This cap closes the back of a 42.3 mm square stepper actuator and takes its full pushing thrust, 275 N and 315 N at peak. Zero is the outer rear face, positive towards the stator.

A 22 x 6 mm bearing has its rear side at 4.2 mm; its inner ring, 13.8 mm across, turns. A 10 mm shaft passes out through the cap. The stator starts at 9.2 mm: 42 mm square, corners on 50.2 mm, bore 26 mm, with 0.05 mm of radial gap to the rotor. Four M3 screws on a 31 mm square clamp everything from this side; their heads are 5.6 x 2.4 mm and must not stand proud. Coil heads fill an octagonal ring, 29.4 mm across flats inside and 37.8 mm outside, down to 3 mm, but only to 5.2 mm beside the screws. On one side a connector housing 25.2 mm wide leaves the body, from 19.6 mm off centre outward and, with its fixings, down to 1.8 mm; its 21 mm wide board reaches in to 16.3 mm. An encoder needs two M2.5 holes 19.05 mm apart. We build 10,000 a year.

Thrust enters at the bearing and leaves at four screw heads, so those places get the metal. The bearing's outer ring sits on a face 4.2 mm thick; a 16 mm relief, 0.6 mm deep, keeps the turning inner ring off it. Each screw has an 8.2 mm boss that leaves 1.7 mm under a head sunk 2.7 mm. The floor between is 1.6 mm.

At this volume I die-cast it in A380, mill the fits and paint the outside. The 22.01 mm seat and the 25.99 mm spigot into the stator's bore share one hub, which keeps the rotor centred.

The connector's notch is stepped: 25.8 mm wide for the housing and 21.8 mm for the board. The M2.5 holes are drilled 3.4 mm deep, short of the bearing's seat, which leaves 2.7 mm of thread: enough for a light encoder and no more.

CAD program (CadQuery, mm):

```python
"""Rear cap."""

from math import radians, tan
import cadquery as cq

FRAME = 42.3
CORNER_D = 54
HOLE_SQUARE = 31
FRONT_CAP_L, REAR_CAP_L = 8.2, 9.2
LUG_H, LUG_BORE = 2, 50.6
NOTCH_W, NOTCH_THROAT_W, NOTCH_STEP_Y = 25.8, 21.8, 19.3
OUTER_DRAFT, INNER_DRAFT = 1, 2
LEAD_IN = 0.3
POCKET_AF, POCKET_CORNER_R, CAST_R = 38.2, 2, 0.8
REAR_FLOOR = 1.6
HUB_D = 27
SPIGOT_D, SPIGOT_L, SPIGOT_RELIEF = 25.99, 1.3, 0.3  # a close fit in the honed bore
REAR_HOLE_D, REAR_RELIEF_D, REAR_RELIEF_DEPTH = 11, 16, 0.6
TIE_HOLE_D, TIE_SINK_D, TIE_SINK_DEPTH = 3.4, 6.2, 2.7
TIE_BOSS_D, TIE_BOSS_H = 8.2, 4.4
ENCODER_PITCH, ENCODER_THREAD = 19.05, 2.5  # the usual encoder's holes, 2 x M2.5 at 3/4 inch
ENCODER_DRILL_D, ENCODER_DRILL_DEPTH, ENCODER_TAP_DEPTH = 2.05, 3.4, 2.7
SHEET, STATOR_SHEETS = 0.5, 60
ROTOR_SHEETS = 24
MAGNET_T = 2
STACK_L = STATOR_SHEETS * SHEET
STACK_END_Z = FRONT_CAP_L + STACK_L
BODY_L = STACK_END_Z + REAR_CAP_L
HALF_L = ROTOR_SHEETS * SHEET
ROTOR_L = 2 * HALF_L + MAGNET_T
ROTOR_Z = FRONT_CAP_L + (STACK_L - ROTOR_L) / 2
BEARING_W = 6
SEAT_D = 22.01  # H7, a sliding fit for the outer ring
COLLAR_L = 1
REAR_BEARING_Z = ROTOR_Z + ROTOR_L + COLLAR_L
REAR_WALL = BODY_L - REAR_BEARING_Z - BEARING_W
TIE_HOLES = [(sx * HOLE_SQUARE / 2, sy * HOLE_SQUARE / 2) for sx, sy in ((1, 1), (-1, 1), (-1, -1), (1, -1))]
ENCODER_HOLES = [(side * ENCODER_PITCH / 2, 0) for side in (1, -1)]


def round_feature(*points):
    """A round feature, from its (radius, z) corners."""
    return cq.Workplane("XZ").polyline(points).close().revolve(360, (0, 0, 0), (0, 1, 0))


def drilled(points, diameter, depth):
    return cq.Workplane("XY").pushPoints(points).circle(diameter / 2).extrude(depth)


def cap_shell(height, floor, boss_h):
    """The shell as cast, before its notch: the drafted outside, the octagonal room for the coil heads, and the hub."""
    octagon = (
        cq.Sketch()
        .rect(POCKET_AF, POCKET_AF)
        .rect(POCKET_AF, POCKET_AF, angle=45, mode="i")
        .vertices()
        .fillet(POCKET_CORNER_R)
    )
    draft = tan(radians(INNER_DRAFT))
    hub = cq.Solid.makeCone(HUB_D / 2, HUB_D / 2 - height * draft, height, cq.Vector(0, 0, floor))
    boss = cq.Solid.makeCone(TIE_BOSS_D / 2, TIE_BOSS_D / 2 - (boss_h - floor) * draft, boss_h - floor)
    bosses = cq.Workplane("XY", origin=(0, 0, floor)).pushPoints(TIE_HOLES).eachpoint(boss)
    room = (
        cq.Workplane("XY", origin=(0, 0, floor))
        .placeSketch(octagon)
        .extrude(height, taper=-INNER_DRAFT)
        .cut(cq.Workplane(obj=hub))
        .cut(bosses)
        .faces("<Z")
        .edges()
        .fillet(CAST_R)
    )
    outline = cq.Sketch().rect(FRAME, FRAME).circle(CORNER_D / 2, mode="i")
    return cq.Workplane("XY").placeSketch(outline).extrude(height, taper=OUTER_DRAFT).cut(room)


def stator_seat(length):
    """What is cut away for the stator: it leaves four corner lugs, and a spigot that centres in the stator's bore."""
    spigot, top, inside = SPIGOT_D / 2, length + SPIGOT_L, POCKET_AF / 2 - 1
    return round_feature((0, top), (spigot - LEAD_IN, top), (spigot, top - LEAD_IN), (spigot, length - SPIGOT_RELIEF),
                         (inside, length - SPIGOT_RELIEF), (inside, length), (LUG_BORE / 2, length),
                         (LUG_BORE / 2, length + LUG_H), (0, length + LUG_H))


def rear_cap_shell(height):
    """The rear cap as cast: the shell with a boss under each screw head and the connector's notch."""
    notch = (
        cq.Sketch()
        .push([(0, NOTCH_STEP_Y + FRAME / 4)])
        .rect(NOTCH_W, FRAME / 2)
        .reset()
        .push([(0, HUB_D / 2 + 2 * CAST_R + FRAME / 4)])
        .rect(NOTCH_THROAT_W, FRAME / 2)
        .reset()
        .clean()
        .vertices()
        .fillet(CAST_R)
    )
    return cap_shell(height, REAR_FLOOR, TIE_BOSS_H).cut(
        cq.Workplane("XY", origin=(0, 0, REAR_FLOOR)).placeSketch(notch).extrude(height, taper=-OUTER_DRAFT)
    )


top, seat = REAR_CAP_L + SPIGOT_L, SEAT_D / 2
relief_z = REAR_WALL - REAR_RELIEF_DEPTH
# the shaft's hole, a relief that clears the inner ring, and the bearing's seat
bore = round_feature((0, 0), (REAR_HOLE_D / 2, 0), (REAR_HOLE_D / 2, relief_z), (REAR_RELIEF_D / 2, relief_z),
                     (REAR_RELIEF_D / 2, REAR_WALL), (seat, REAR_WALL), (seat, top - LEAD_IN), (seat + LEAD_IN, top), (0, top))

result = (
    rear_cap_shell(REAR_CAP_L + LUG_H)
    .cut(stator_seat(REAR_CAP_L))
    .cut(bore)
    .cut(drilled(TIE_HOLES, TIE_HOLE_D, REAR_CAP_L + LUG_H))
    .cut(drilled(TIE_HOLES, TIE_SINK_D, TIE_SINK_DEPTH))
    .cut(drilled(ENCODER_HOLES, ENCODER_THREAD, ENCODER_TAP_DEPTH))
    .cut(drilled(ENCODER_HOLES, ENCODER_DRILL_D, ENCODER_DRILL_DEPTH))
)
```
